A cylinder's rod pulls a clamping arm through a pin. This part joins the rod's end to that pin. Datum: the pin's axis, with the rod's axis crossing it at right angles.

- Pin: 30 mm, held endways at the part's outer faces.
- The arm's bracket is 40 mm thick, centred on the rod's axis, and reaches 34 mm from the pin towards the rod. It passes through above and below.
- Rod: 32 mm, with its shoulder 71 mm from the pin. Beyond it is a thread M27 x 2, 28 mm long, of which the first 4 mm are a relief.
- With the rod fully in, the cylinder's face stands 74 mm from the pin.
- Load: 76 kN pull at every grip, 50 kN push.
- It must not unscrew in service.
- Outdoors; 200 a year.

A fork round the bracket loads the pin in double shear. At 200 a year I mill it from bright S355 flat bar, 70 x 60 mm and 110 mm long; a forging die wouldn't pay.

The slot is 41 mm wide, 0.5 mm clear of the bracket on each side, which leaves two prongs of 14.5 mm. Beside the pin they carry 76,000 / (2 x 14.5 x 30) = 87 MPa, and the pin presses on them with the same. The slot's floor lies 43 mm from the pin, 9 mm clear of the bracket, with 10.5 mm corner radii where the prongs meet the web.

The web is 28 mm thick, the full length of the rod's thread. Its back face meets the rod's shoulder and stays 3 mm off the cylinder. An M8 set screw from below locks the thread. The fork is cut last, so the bar is still stiff for thread and bore.

The part in build123d (millimetres):

```python
"""Clevis."""

from build123d import *

CLEVIS_THREAD = 27
CLEVIS_W, CLEVIS_H, CLEVIS_NOSE, CLEVIS_BACK, CLEVIS_WEB, CLEVIS_SLOT, CLEVIS_R, CLEVIS_CHAMFER = 70, 60, 39, 71, 28, 41, 10.5, 4
PIN_HOLE = 30
CUT = Mode.SUBTRACT


def rod(d, start, end, mode=Mode.ADD):
    """A round from one point to another."""
    way = Vector(end) - Vector(start)
    add(Solid.make_cylinder(d / 2, way.length, Plane(start, z_dir=way)), mode=mode)


SET_SCREW_X = -CLEVIS_BACK + 14

with BuildPart() as clevis:
    with Locations((CLEVIS_NOSE, 0, 0)):
        Box(CLEVIS_NOSE + CLEVIS_BACK, CLEVIS_W, CLEVIS_H, align=(Align.MAX, Align.CENTER, Align.CENTER))
    chamfer(clevis.edges().filter_by(Axis.Y).group_by(Axis.X)[-1], CLEVIS_CHAMFER)
    with BuildSketch():
        with Locations((CLEVIS_WEB - CLEVIS_BACK, 0)):
            RectangleRounded(CLEVIS_NOSE + CLEVIS_BACK, CLEVIS_SLOT, CLEVIS_R, align=(Align.MIN, Align.CENTER))
    extrude(amount=CLEVIS_H, both=True, mode=CUT)
    rod(PIN_HOLE, (0, -CLEVIS_W, 0), (0, CLEVIS_W, 0), CUT)
    rod(CLEVIS_THREAD, (-CLEVIS_BACK, 0, 0), (CLEVIS_WEB + CLEVIS_R - CLEVIS_BACK, 0, 0), CUT)
    rod(8, (SET_SCREW_X, 0, -CLEVIS_H / 2), (SET_SCREW_X, 0, 0), CUT)  # set screw

result = clevis.part
```
